Design the anchor for an M10 adjusting screw that sets a track's idler wheel on a remote-control mower. It stands on a flat vertical steel wall, and the screw runs parallel to that wall with its axis 14 mm off the surface, locked by a nut on each side of the anchor, some with 20 mm washers; in hard reversing the screw pushes or pulls with up to 2.4 kN along its axis. The part may stand out at most 33 mm from the wall, where the track's edge passes, and reach at most 21 mm above or below the screw, with its root within 17 mm, where some of the walls bend away; it lives in mud and wet grass, and 4,800 are needed a year.

I weld the lug to the wall. The screw's load acts 14 mm from that weld and bends the lug about its root: 2,400 × 14 = 33,600 N mm. A flat plate across the screw is enough, laser-cut from 8 mm S235. Its root is 34 mm high, so the section modulus is 34 × 8² / 6 = 363 mm³ and the stress 93 MPa. In 5 mm plate it would be 237 MPa, at the steel's yield.

The plate stands out 29 mm, inside the 33 mm limit. That leaves 9.5 mm of metal beyond the 11 mm hole and a full seat for the washer, whose inner edge stays 4 mm off the wall. The weld there must be kept small. The two free corners are rounded to 14 mm, so that grass and the passing track find no point to catch. The piece is symmetrical and can't be welded on the wrong way up.

CAD program (build123d, mm):

```python
"""Tension lug, lying flat: the wall is x = 0, y is up and the screw runs along z."""

from build123d import *

CLEAR = {3: 3.4, 4: 4.5, 5: 5.5, 6: 6.6, 8: 9, 10: 11, 12: 13}  # clearance holes
BEAM_X = 572
LUG_T = 8
LUG_SIZE = (29, 34)
EYE_SPACER = 8
EYE_WIDTH = 12
ADJUSTER_X = BEAM_X + EYE_SPACER + EYE_WIDTH / 2


def outline(corners):
    """A face through corners (x, y), or (x, y, radius) where they are rounded."""
    with BuildSketch() as sketch:
        Polygon(*[c[:2] for c in corners], align=None)
        for x, y, *radius in corners:
            if radius:
                fillet(sketch.vertices().sort_by_distance((x, y, 0))[0], radius[0])
    return sketch.sketch


def holes(places, d):
    """Round holes in the sketch that is open."""
    with Locations(*places):
        Circle(d / 2, mode=Mode.SUBTRACT)


def blank(face, t, *patterns):
    """A flat piece on z = 0, with patterns (places, diameter) of holes."""
    with BuildPart() as part:
        with BuildSketch():
            add(face)
            for places, d in patterns:
                holes(places, d)
        extrude(amount=t)
    return part.part


width, height = LUG_SIZE

result = blank(outline([(0, -height / 2), (width, -height / 2, 14), (width, height / 2, 14), (0, height / 2)]), LUG_T, ([(ADJUSTER_X - BEAM_X, 0)], CLEAR[10]))
```
